Close the back of a hand-held control pendant and let it hang on a wall. One to a pendant, 300 a year.

Datum: the centre of the pendant's 300 × 200 mm rectangle; above it the top edge arches up by another 31 mm. The corners are rounded by 16 mm. The plastic shell has bosses for 2.9 mm tapping screws at 140 to each side, 78 up and down. A terminal block inside has M3 threads at 27 to each side, 70 down.

Two studs on the wall stand 64 to each side, 57 up when the pendant hangs. Each has a 14 mm head and, behind it, an 8 mm neck 2.5 mm long. There is room to lift the pendant by 16 mm.

The pendant weighs about 1.5 kg and its cable may pull with 10 N. It is carried by hand for long spells and hung up without looking.

The back is a flat plate of 5052 aluminium, 1.9 mm thick, laser cut to the shell's outline and powder coated. It is light in the hand, stiffens the plastic shell, and needs no tool. At 1.9 mm it also slips into the studs' 2.5 mm necks with room for the coating.

Two keyholes are cut straight into it. The round part is 20 mm, 3 mm larger all round than the stud's head, so it is easy to find. It sits 16 mm below the hanging position. The slot above is 8.8 mm wide for the 8 mm neck, and its mouth tapers from 13.5 mm, where it leaves the round part, down to that width, so a pendant hung a little off to one side slides to the middle. Each slot bears about 12 N.

Four 3.2 mm holes take the tapping screws, and two of 3.4 mm hold the terminal block.

CAD program (CadQuery, mm):

```python
"""Pendant back."""

import cadquery as cq

PENDANT = (300, 200, 33)
PENDANT_ARCH = 31
PENDANT_BACK = 1.9
PENDANT_SCREWS = (140, 78)
PENDANT_STUDS = (64, 57)
STUD_NECK = 8
KEYHOLE = 20
KEYHOLE_DROP = 16
TERMINALS_Y = -70
TERMINAL_SCREWS = 54
CLEAR = {2: 2.4, 3: 3.4, 4: 4.5, 5: 5.5, 6: 6.6, 8: 9, 10: 11}


def corners(x, y):
    return [(x, y), (-x, y), (-x, -y), (x, -y)]


def span(size):
    return (-size / 2, size / 2)


def pendant_plate(thickness):
    """A rounded rectangle with an arched brow."""
    x, y = PENDANT[0] / 2, PENDANT[1] / 2
    return (
        cq.Workplane("XY")
        .moveTo(-x, y)
        .lineTo(-x, -y)
        .lineTo(x, -y)
        .lineTo(x, y)
        .threePointArc((0, y + PENDANT_ARCH), (-x, y))
        .close()
        .extrude(thickness)
        .edges("|Z")
        .fillet(16)
    )


back = pendant_plate(PENDANT_BACK)

for x in span(2 * PENDANT_STUDS[0]):  # keyholes
    slot = (
        cq.Workplane("XY")
        .center(x, PENDANT_STUDS[1] - KEYHOLE_DROP / 2 - 0.4)
        .slot2D(KEYHOLE_DROP + STUD_NECK + 0.8, STUD_NECK + 0.8, 90)
        .extrude(PENDANT_BACK)
    )
    entry = cq.Workplane("XY").center(x, PENDANT_STUDS[1] - KEYHOLE_DROP)
    head = entry.circle(KEYHOLE / 2).extrude(PENDANT_BACK)
    lead = (
        entry.polyline([(-8, 5.5), (8, 5.5), (4, 11.5), (-4, 11.5)])
        .close()
        .extrude(PENDANT_BACK)  # leads the neck into the slot
    )
    back = back.cut(slot).cut(head).cut(lead)

pendant_screws = (
    cq.Workplane("XY")
    .pushPoints(corners(*PENDANT_SCREWS))
    .circle(3.2 / 2)
    .extrude(PENDANT_BACK)
)
terminal_screws = (
    cq.Workplane("XY")
    .pushPoints([(x, TERMINALS_Y) for x in span(TERMINAL_SCREWS)])
    .circle(CLEAR[3] / 2)
    .extrude(PENDANT_BACK)
)

result = back.cut(pendant_screws).cut(terminal_screws)
```
